Grippers are bolted to a robot's lifting shaft through this flange. Heights count upward from the gripper's face.

- Shaft: 15 mm, hollow for air, its end at 12 mm. It has a flat, 0.5 mm deep, centred at 26 mm on the side of the gripper's dowel.
- Gripper: 50 mm across, with a 25 mm pilot just under 3 mm high, four M4 taps on a 41 mm circle, and a 4 mm dowel on that circle midway between two taps.
- Air at 6 bar passes from shaft to gripper; O-rings 6 × 1.5 mm seal it.
- With the tool raised, a pulley hangs 41 mm above the datum.
- Payload 6 kg, torque up to 4 N m.
- The flange must come off without marking the shaft's running surface, and go back at the same angle.
- 1,200 a year.

Set screws alone would mark the shaft and let the tool rock, so a slit hub grips it and one set screw on the flat only gives the angle. An M5 clamp screw at 6 kN, counted without its lever, holds 2 × 6 kN × 0.12 × 7.5 mm = 10.8 N m at friction 0.12, against 4.

The part is turned from free-cutting bar: a 50 mm disc 12 mm thick, then a 32 mm hub up to 37 mm, 4 mm short of the pulley. The hub and the fillets of its lug leave at least 0.6 mm beside the heads of the gripper screws. A lug on one side carries the clamp screw. The slit is 3 mm wide, and a cross slit at its foot frees the clamping half from the disc, which therefore stays flat.

A 5 mm hole leads the air through. A recess 9 mm wide and 1.15 mm deep at each end of it squeezes an O-ring, one on the shaft's end and one on the gripper.

The part in build123d (millimetres):

```python
"""Tool flange. Its hub is clamped on the quill, and a set screw on the quill's flat clocks it; a pilot and a dowel locate the tool."""

import math
from typing import NamedTuple
from build123d import *

QUILL_D = 15
QUILL_Z = (270, 632)
TOOL_Z, TOOL_FLANGE, TOOL_HUB, TOOL_PCD, TOOL_SET_Z = 258, (50, 12), (32, 37), 41, 26
TOOL_LUG, TOOL_CLAMP_AT, TOOL_SLIT = (-23, 9), (-18, 29.5), (3, 21, 1.5)  # the clamp's tip and half width; its slit's width and foot, and the cross slit
TOOL_PILOT, TOOL_PIN = (25, 3), (4, 10)
AIR_RING_SEAT = (9, 1.15)
UP = (Align.CENTER, Align.CENTER, Align.MIN)
CUT = Mode.SUBTRACT
UPWARD = (0, 0, 1)
COARSE = {3: 0.5, 4: 0.7, 5: 0.8, 6: 1, 8: 1.25, 10: 1.5, 12: 1.75, 20: 2.5}
TAP_DRILL = {3: 2.5, 4: 3.3, 5: 4.2, 6: 5, 8: 6.8, 10: 8.5, 12: 10.2, 20: 17.5}


class Holes(NamedTuple):
    """Like holes: their mouths, the way they go in, and a counterbore or spot face (diameter, depth)."""
    at: list
    way: tuple
    d: float
    depth: float
    kind: str = "drill"  # or "tap", "ream"
    blind: bool = False
    sunk: tuple = ()
    over: float = 0  # metal that stands above the mouth
    pitch: float = 0  # of a fine thread

    @property
    def lead(self):
        return self.pitch or COARSE.get(self.d, 0)

    @property
    def core(self):
        return self.d - self.pitch if self.pitch else TAP_DRILL[self.d]


def drill(*sets):
    for h in sets:
        top = -h.over
        side = [(h.sunk[0] / 2, top), (h.sunk[0] / 2, h.sunk[1]), (h.d / 2, h.sunk[1])] if h.sunk else [(h.d / 2, top)]
        side.append((h.d / 2, h.depth))
        if h.blind and h.kind == "tap":
            side += [(h.core / 2, h.depth), (h.core / 2, h.depth + 2 * h.lead)]
        if h.blind and h.kind == "ream":
            side += [(h.d / 2 - 0.1, h.depth), (h.d / 2 - 0.1, h.depth + 0.5)]
        point = side[-1][0] * math.tan(math.radians(20)) if h.blind else 0
        tool = Solid.revolve(half_section([(0, top), *side, (0, side[-1][1] + point)]), 360, Axis.Z)
        add([Plane(p, z_dir=h.way) * tool for p in h.at], mode=CUT)


def half_section(points):
    return Face(Wire.make_polygon([(r, 0, z) for r, z in points]))


def round_bar(d, z0, z1, at=(0, 0), mode=Mode.ADD):
    with Locations((*at, z0)):
        Cylinder(d / 2, z1 - z0, align=UP, mode=mode)


def block(x0, x1, y0, y1, z0, z1, mode=Mode.ADD):
    with Locations((x0, y0, z0)):
        Box(x1 - x0, y1 - y0, z1 - z0, align=Align.MIN, mode=mode)


def outline(points, radius=0):
    """A closed outline; a point's third number is its own corner radius."""
    area = sum(a[0] * b[1] - b[0] * a[1] for a, b in zip(points, points[1:] + points[:1]))
    points = points if area > 0 else points[::-1]
    with BuildSketch() as sketch:
        Polygon(*[p[:2] for p in points], align=None)
        for p in points:
            if r := p[2] if len(p) > 2 else radius:
                fillet(sketch.vertices().sort_by_distance((*p[:2], 0))[0], r)
    return sketch.sketch


def oblong(x0, x1, y0, y1, radius=0):
    return outline([(x0, y0), (x1, y0), (x1, y1), (x0, y1)], radius)


def raise_plan(plan, z0, z1, taper=0, mode=Mode.ADD):
    extrude(Pos(0, 0, z0) * plan, abs(z1 - z0), dir=(0, 0, math.copysign(1, z1 - z0)), taper=taper, mode=mode)


def ring_of(radius, count, start=0):
    return [polar(radius, start + 360 * k / count) for k in range(count)]


def polar(radius, angle):
    return radius * math.cos(math.radians(angle)), radius * math.sin(math.radians(angle))


def level(points, z):
    return [(*p, z) for p in points]


def bore_mouth(d, z, way, at=(0, 0), size=0.8):
    """Lead-in chamfer of an upright bore that goes in along way (1 or -1)."""
    with Locations(Plane((*at, z), z_dir=(0, 0, way))):
        Cone(d / 2 + size, d / 2 - 1, size + 1, align=UP, mode=CUT)


TOOL_SCREWS = ring_of(TOOL_PCD / 2, 4, 45)
TOOL_HOLES = Holes(level(TOOL_SCREWS, 0), UPWARD, 4.5, TOOL_FLANGE[1])
AIR_RING_Z = (TOOL_PILOT[1] + AIR_RING_SEAT[1] / 2, QUILL_Z[0] - TOOL_Z - AIR_RING_SEAT[1] / 2)  # against the gripper and the quill's end
TOOL_SET_TAP = Holes([(TOOL_HUB[0] / 2, 0, TOOL_SET_Z)], (-1, 0, 0), 6, 10, "tap")
TOOL_PIN_HOLE = Holes([(TOOL_PCD / 2, 0, 0)], UPWARD, TOOL_PIN[0], TOOL_PIN[1] / 2, "ream", True)
TOOL_CLAMP_HOLE = Holes([(TOOL_CLAMP_AT[0], -TOOL_LUG[1], TOOL_CLAMP_AT[1])], (0, 1, 0), 5.5, TOOL_LUG[1], sunk=(9.5, 0.5), over=6)
TOOL_CLAMP_TAP = Holes([(TOOL_CLAMP_AT[0], 0, TOOL_CLAMP_AT[1])], (0, 1, 0), 5, TOOL_LUG[1] + 2, "tap")


def tool_hub_plan():
    with BuildSketch() as plan:
        Circle(TOOL_HUB[0] / 2)
        add(oblong(TOOL_LUG[0], 0, -TOOL_LUG[1], TOOL_LUG[1], 2))
        fillet(plan.vertices().filter_by_position(Axis.X, -15, -10), 5.5)
    return plan.sketch


def tool_flange_round():
    """As it leaves the lathe."""
    with BuildPart() as flange:
        round_bar(TOOL_FLANGE[0], 0, TOOL_HUB[1])
        chamfer(flange.edges().group_by(Axis.Z)[0], 0.6)
        Hole(2.5)  # the gripper's air
        for d, z0, z1, mouth, way in ((QUILL_D, QUILL_Z[0] - TOOL_Z, TOOL_HUB[1], TOOL_HUB[1], -1), (TOOL_PILOT[0], 0, TOOL_PILOT[1], 0, 1)):
            round_bar(d, z0, z1, mode=CUT)
            bore_mouth(d, mouth, way, size=0.5)
        with Locations(*[(0, 0, z) for z in AIR_RING_Z]):
            Cylinder(AIR_RING_SEAT[0] / 2, AIR_RING_SEAT[1], mode=CUT)
    return flange.part


wide, foot, cross = TOOL_SLIT
with BuildPart() as flange:
    add(tool_flange_round())
    raise_plan(oblong(-30, 30, -30, 30) - tool_hub_plan(), TOOL_FLANGE[1], TOOL_HUB[1], mode=CUT)
    block(-30, 0, -wide / 2, wide / 2, foot + cross, TOOL_HUB[1], CUT)
    block(-30, 0, -30, 30, foot, foot + cross, CUT)
    drill(TOOL_HOLES, TOOL_SET_TAP, TOOL_PIN_HOLE, TOOL_CLAMP_HOLE, TOOL_CLAMP_TAP)

result = flange.part
```
